Two of these uprights carry a tilting clamp head on its bearings; the head must be kept light. Datum is the tilt axis.

- Base plate: 76 mm below the axis. M10 screws come up at x = −34, 0 and 34, and 10 mm dowels at x = ±17 stand 11 mm proud.
- Bearing: a flange unit on the outer face, 84 mm wide, with two M10 screws 45.25 mm above and below the axis. A fixed ring, 38 mm outside, passes through on the axis.
- Tilt lever: a plate against the rear edge, 49 mm behind the axis, held by M10 screws 38 and 108 mm above the base.

Each bearing carries 2 kN, and each upper lever screw pulls with up to 3.5 kN. Room across the tool: 25 mm. We need 40 a year.

Threads enter from a face and three edges, so the part has to be a thick block. In 6061-T6 two of them save 2.7 kg against steel. It is milled from flat bar, 98 × 144 × 22 mm; 22 mm leaves 6 mm of metal on each side of an M10 edge thread.

A 45 mm hole clears the fixed ring by 3.5 mm. Lever threads are 20 mm deep, to suit aluminium. They are cut in both upright edges, so the cheek fits either way round.

The outer base threads are 22 mm deep, but the middle one only 16.5 mm. Its drilling ends 19.5 mm up, below the lower bearing screw's hole, which begins at 25.75 mm.

One dowel enters a round hole and the other a 12 mm slot that points at it. The cheek is located without the two having to match exactly in spacing.

CAD program (CadQuery, mm):

```python
"""Cheek. About the pivot; both cheeks are alike."""

import cadquery as cq

T_5_8 = 15.88
LEAD = 0.5
M10 = (10, 1.5)  # diameter, pitch
TAP_DRILL = {M10: 8.5}
DOWEL_D, DOWEL_L, DOWEL_IN = 10, 20, 9  # ISO 2338, m6 in H7 holes; DOWEL_IN is what stands in the thinner part
DOWEL_LONG = DOWEL_L - DOWEL_IN + 1
DOWEL_SLOT = 12  # the second dowel of each pair enters a slot this long, which takes up the error in their distance
JAW_Z = 0  # the heights down to PIVOT_Z count from the lower edge of the head's jaws; the part itself is drawn about the tilt axis, with y up
FIXED_H = 195
UNDER_Z = JAW_Z + FIXED_H
PLATE_Z = UNDER_Z + T_5_8
PIVOT_Z = PLATE_Z + 76
CHEEK_L = 98
CHEEK_H = 144
CHEEK_T = 22
CHEEK_HOLE = 45
CHEEK_SCREW_X = (-34, 0, 34)
CHEEK_DOWEL_X = (-17, 17)
EDGE_HOLE_Z, EDGE_TAP = (38, 108), 20  # tapped in both edges of each cheek
YOKE_TAP, MIDDLE_TAP = 22, 16.5  # the middle screws end under the bearing screws
BEARING_PITCH = 90.5


def drill_depth(thread, depth):
    """A blind tapped hole is drilled two pitches deeper than its thread."""
    return round(depth + 2 * thread[1], 1)


def tapped(body, face, points, thread, depth):
    return (
        body.copyWorkplane(cq.Workplane(face))
        .pushPoints(points)
        .hole(thread[0], depth)
        .pushPoints(points)
        .hole(TAP_DRILL[thread], drill_depth(thread, depth))
    )


low = PLATE_Z - PIVOT_Z
foot = cq.Plane(origin=(0, low, CHEEK_T / 2), xDir=(1, 0, 0), normal=(0, -1, 0))

cheek = (
    cq.Workplane("XY", origin=(0, low, 0))
    .box(CHEEK_L, CHEEK_H, CHEEK_T, centered=(True, False, False))
    .copyWorkplane(cq.Workplane("XY", origin=(0, 0, CHEEK_T)))
    .pushPoints([(0, 0)])
    .hole(CHEEK_HOLE)
    .faces(">Z")
    .edges("%CIRCLE")
    .chamfer(LEAD)
    .pushPoints([(0, -BEARING_PITCH / 2), (0, BEARING_PITCH / 2)])
    .hole(M10[0])
)

# A hole locates the piece on its first dowel; a slot that points at the hole clocks it on the second.
first, second = CHEEK_DOWEL_X
cheek = (
    cheek.copyWorkplane(cq.Workplane(foot))
    .pushPoints([(first, 0)])
    .hole(DOWEL_D, DOWEL_LONG)
    .pushPoints([(second, 0)])
    .slot2D(DOWEL_SLOT, DOWEL_D)
    .cutBlind(-DOWEL_LONG)
    .faces("<Y")
    .edges(
        cq.selectors.BoxSelector(
            (first - DOWEL_D, low - 1, 1),
            (second + DOWEL_D, low + 1, CHEEK_T - 1),
            boundingbox=True,
        )
    )
    .chamfer(LEAD)
)

for side in (-1, 1):
    edge = cq.Plane(origin=(side * CHEEK_L / 2, 0, CHEEK_T / 2), xDir=(0, 1, 0), normal=(side, 0, 0))
    cheek = tapped(cheek, edge, [(low + z, 0) for z in EDGE_HOLE_Z], M10, EDGE_TAP)
for x in CHEEK_SCREW_X:
    cheek = tapped(cheek, foot, [(x, 0)], M10, YOKE_TAP if x else MIDDLE_TAP)

result = cheek
```
